- Body of a hand nut that holds down the lid of a steam steriliser. Six per machine, 3,600 a year.
- Heights are from the nut's seat on the lid.
- Bolt: M12 × 1.75, aged 17-4PH. With the lid shut its thread runs from 9 mm below the seat to 42 mm above.
- The nut is opened by five turns, 8.75 mm. Its top should not pass the bolt's end then.
- Washer on the seat: nickel silver, 28 mm across, 6 mm thick, bore 18 mm. It must turn with the nut.
- Grip: a loop of 6 mm stainless wire that closes over the top. Its two legs stand 13 mm either side of the axis. They start 10 mm up, and bend outward from 18 mm.
- Load: 6.4 kN at relief pressure, 9.5 kN in the pressure test. The hand gives up to 4 N m.
- Steam, water and ethanol reach it.

The bolt's pull enters at the thread and leaves through a shoulder on the washer. A 26 mm barrel over an 18 mm bore gives 276 mm² there, so the test load makes 9500 / 276 = 34 MPa. 304 yields at about 205.

I turn it from 304. It stands steam and ethanol, welds to the wire, and is softer than the aged bolt, which lowers the risk of galling.

The top lies 33 mm above the seat. After five turns it is at 41.75 mm, just under the bolt's end, so nearly the whole thread still holds.

Below the shoulder, a knurled spigot of 18.05 mm presses into the washer and makes it turn along. It is 5 mm long in a 6 mm washer, so it never touches the lid.

Two flutes, 6.2 mm wide, take half the thickness of the loop's legs and leave 3.9 mm of wall to the thread. The thread is tapped after welding, so that heat can't spoil it, and from below, because the loop then covers the top.

CAD program (build123d, mm):

```python
"""Nut barrel."""

from build123d import *

BOLT_D = 12
WASHER_H = 6
SPIGOT_D = 18
SPIGOT_H = 5
SPIGOT_PRESS = 0.05
BARREL_D, BARREL_TOP, FLUTE_W = 26, 33, 6.2
LOOP_FOOT = 10
UP = (Align.CENTER, Align.CENTER, Align.MIN)
CUT = Mode.SUBTRACT


def rod(d, z0, z1, mode=Mode.ADD):
    with Locations((0, 0, z0)):
        Cylinder(d / 2, z1 - z0, align=UP, mode=mode)


with BuildPart() as barrel:
    rod(BARREL_D, WASHER_H, BARREL_TOP)
    chamfer(barrel.edges().sort_by(Axis.Z)[-1], 1)
    rod(SPIGOT_D + SPIGOT_PRESS, WASHER_H - SPIGOT_H, WASHER_H)  # knurled
    chamfer(barrel.edges().sort_by(Axis.Z)[0], 0.5)
    rod(BOLT_D, 0, BARREL_TOP, CUT)
    with BuildSketch(Plane.XY.offset(LOOP_FOOT)):  # seats of the loop's legs
        with GridLocations(BARREL_D + 10, 0, 2, 1):
            SlotCenterToCenter(10, FLUTE_W)
    extrude(amount=BARREL_TOP, mode=CUT)

result = barrel.part
```
